We need 3,000 blocks a year to close the left end of a 25 mm air cylinder, feed it and bolt it to a machine. From the outer face and the tube's axis: the machine plate is 23.5 mm in front, with screws 6 mm in and 10 mm above and below the axis, either M5 from behind or M6 from the plate; an R1/8 fitting arrives at the end, and a 7 mm R1/8 plug closes a second port on top; a spigot flange seats at 15.5 mm, its 15.95 mm stem reaching 3.5 mm further out with an O-ring 16.6 mm across; an M37 × 1 ring, from 16.5 to 22.7 mm, holds the tube against 515 N at proof pressure. A rail meets the foot 21.5 mm below the axis with two M4 screws entering 6 mm, 12 mm in, 7 mm in front and 13 mm behind. The slider stops at 23.4 mm; its brackets pass 22.5 mm above and 20.5 mm behind the axis.

A 43 mm square of extruded 6061 keeps the top and rear 1 mm below the passing brackets. It is sawn to 21.5 mm, which leaves the slider 1.9 mm, then milled, with the seat turned, and anodised.

The M37 × 1 seat is 6 mm deep with a 1.6 mm relief, so four turns engage. At 515 N they see about 515 / (π × 37 × 4 / 2) = 2.2 MPa. The 16 mm air chamber opens to 16.8 mm, wider than the O-ring that enters it.

The end port is tapped right through the 9.5 mm wall. The top port is 8 mm deep, and a 2.5 mm drilling leads from it to the chamber, 11 mm from the outer face. There it passes the mounting hole with 1 mm of metal between.

Each mounting hole serves both screws: M6 in front on a 5.3 mm core, which an M5 screw passes, and a counterbore behind for the M5 head.

CAD program (CadQuery, mm):

```python
"""Left end block."""

import math
import cadquery as cq

EDGE_BREAK = 0.3
LEAD_ANGLE = 30  # of the lead-in for the spigot's O-ring
DRILL_ANGLE = 140
M4 = (4, 0.7, 3.3, 4.4)
M6 = (6, 1, 5.3, 6.8)  # 65% of full depth, so that its core clears an M5 screw (ISO 273, fine)
RP1_8 = (9.728, 0.907, 8.6, 10.4)
RAIL_SCREW_X, RAIL_SCREW_YS = 12, (-7, 13)
BLOCK_L, BLOCK_W, BLOCK_H = 21.5, 43, 43
BLOCK_FRONT = -23.5  # the mounting face
BLOCK_REAR = BLOCK_FRONT + BLOCK_W
BLOCK_TOP_CHAMFER, BLOCK_FOOT_CHAMFER = 2, 1.5
MOUNT_X, MOUNT_PITCH = 6, 20
MOUNT_THREAD_DEPTH, MOUNT_CORE_DEPTH = 9.5, 10  # 8 of full thread and its run-out
MOUNT_D, MOUNT_CBORE_D, MOUNT_CBORE_DEPTH = 5.4, 9.5, 5.2  # for ISO 4762 M5
TOP_PORT_X = 8.5
TOP_PORT_DEPTH = 8  # ISO 7-1 asks room for 7.4 of an R1/8 male
TOP_PORT_THREAD_DEPTH, UNDERCUT_D = 4.8, 9.9  # 4.5 of full thread with a free run-out, to ISO 7-1
CROSS_D, CROSS_X = 2.5, 11  # leads from the top port past the mounting hole
FOOT_THREAD_DEPTH, FOOT_DRILL_DEPTH = 7.1, 8.2  # the rail screws go in 1.5 diameters
SEAT_D = 37
SEAT_DEPTH = 6
SEAT_CHAMFER = 0.4
SEAT_FLOOR = BLOCK_L - SEAT_DEPTH
RELIEF_D, RELIEF_W = 37.2, 1.6
CHAMBER_D, CHAMBER_DEPTH, CHAMBER_MOUTH_D = 16, 6, 16.8  # H8; the mouth is wider than the fitted spigot gasket (16.6)
END_WALL = SEAT_FLOOR - CHAMBER_DEPTH  # the end port is tapped right through it


def chamfered_square(y0, y1, z0, z1, foot, top):
    """The corners of an extruded section, counter-clockwise in y and z."""
    return [(y0 + foot, z0), (y1 - foot, z0), (y1, z0 + foot), (y1, z1 - top), (y1 - top, z1), (y0 + top, z1), (y0, z1 - top), (y0, z0 + foot)]


BLOCK_SECTION = chamfered_square(BLOCK_FRONT, BLOCK_REAR, -BLOCK_H / 2, BLOCK_H / 2, BLOCK_FOOT_CHAMFER, BLOCK_TOP_CHAMFER)
ENDS = (-1, 1)
MOUNT_ZS = [side * MOUNT_PITCH / 2 for side in ENDS]


def point_length(d):
    return d / 2 / math.tan(math.radians(DRILL_ANGLE / 2))


def lead_length(d, mouth_d, angle=LEAD_ANGLE):
    """How deep the cone reaches that leads from a mouth into a bore."""
    return (mouth_d - d) / 2 / math.tan(math.radians(angle))


def tapped_hole(thread, thread_depth, drill_depth, pointed=True):
    """What countersink, drill and tap take out below z = 0."""
    major, _, drill, mouth = thread
    tip = drill_depth + (point_length(drill) if pointed else 0)
    return (
        cq.Workplane("XZ")
        .polyline([(0, 0), (0, -tip), (drill / 2, -drill_depth), (drill / 2, -thread_depth), (major / 2, -thread_depth),
                   (major / 2, (major - mouth) / 2), (mouth / 2, 0)])
        .close()
        .revolve(360, (0, 0, 0), (0, 1, 0))
    )


end_port = tapped_hole(RP1_8, SEAT_FLOOR, BLOCK_L).rotate((0, 0, 0), (0, 1, 0), -90)
top_port = tapped_hole(RP1_8, TOP_PORT_THREAD_DEPTH, TOP_PORT_DEPTH, pointed=False)
mount_thread = tapped_hole(M6, MOUNT_THREAD_DEPTH, MOUNT_CORE_DEPTH).rotate((0, 0, 0), (1, 0, 0), 90)
foot_thread = tapped_hole(M4, FOOT_THREAD_DEPTH, FOOT_DRILL_DEPTH).rotate((0, 0, 0), (1, 0, 0), 180)

block = cq.Workplane("YZ").polyline(BLOCK_SECTION).close().extrude(BLOCK_L).faces("|X").edges().chamfer(EDGE_BREAK)

# air chamber, thread relief and the seat of the attachment ring
chamber = (
    cq.Workplane("XY")
    .polyline([(END_WALL, 0), (BLOCK_L, 0), (BLOCK_L, SEAT_D / 2 + SEAT_CHAMFER), (BLOCK_L - SEAT_CHAMFER, SEAT_D / 2),
               (SEAT_FLOOR + RELIEF_W, SEAT_D / 2), (SEAT_FLOOR + RELIEF_W, RELIEF_D / 2), (SEAT_FLOOR, RELIEF_D / 2),
               (SEAT_FLOOR, CHAMBER_MOUTH_D / 2), (SEAT_FLOOR - lead_length(CHAMBER_D, CHAMBER_MOUTH_D), CHAMBER_D / 2),
               (END_WALL, CHAMBER_D / 2)])
    .close()
    .revolve(360, (0, 0, 0), (1, 0, 0))
)
block = block.cut(chamber)

# ports
undercut = (
    cq.Workplane("XY", origin=(TOP_PORT_X, 0, BLOCK_H / 2 - TOP_PORT_DEPTH))
    .circle(UNDERCUT_D / 2)
    .extrude(TOP_PORT_DEPTH - TOP_PORT_THREAD_DEPTH)
)
block = (
    block.cut(end_port)
    .cut(top_port.translate((TOP_PORT_X, 0, BLOCK_H / 2)))
    .cut(undercut)
    .copyWorkplane(cq.Workplane("XY", origin=(0, 0, BLOCK_H / 2)))
    .pushPoints([(CROSS_X, 0)])
    .hole(CROSS_D, BLOCK_H / 2)
)

# mounting holes: tapped in front, counterbored behind
block = (
    block.copyWorkplane(cq.Workplane("ZX", origin=(0, BLOCK_REAR, 0)))
    .pushPoints([(z, MOUNT_X) for z in MOUNT_ZS])
    .cboreHole(MOUNT_D, MOUNT_CBORE_D, MOUNT_CBORE_DEPTH, BLOCK_W - MOUNT_CORE_DEPTH)
)
for z in MOUNT_ZS:
    block = block.cut(mount_thread.translate((MOUNT_X, BLOCK_FRONT, z)))

# threads for the rail screws
for y in RAIL_SCREW_YS:
    block = block.cut(foot_thread.translate((RAIL_SCREW_X, y, -BLOCK_H / 2)))

result = block
```
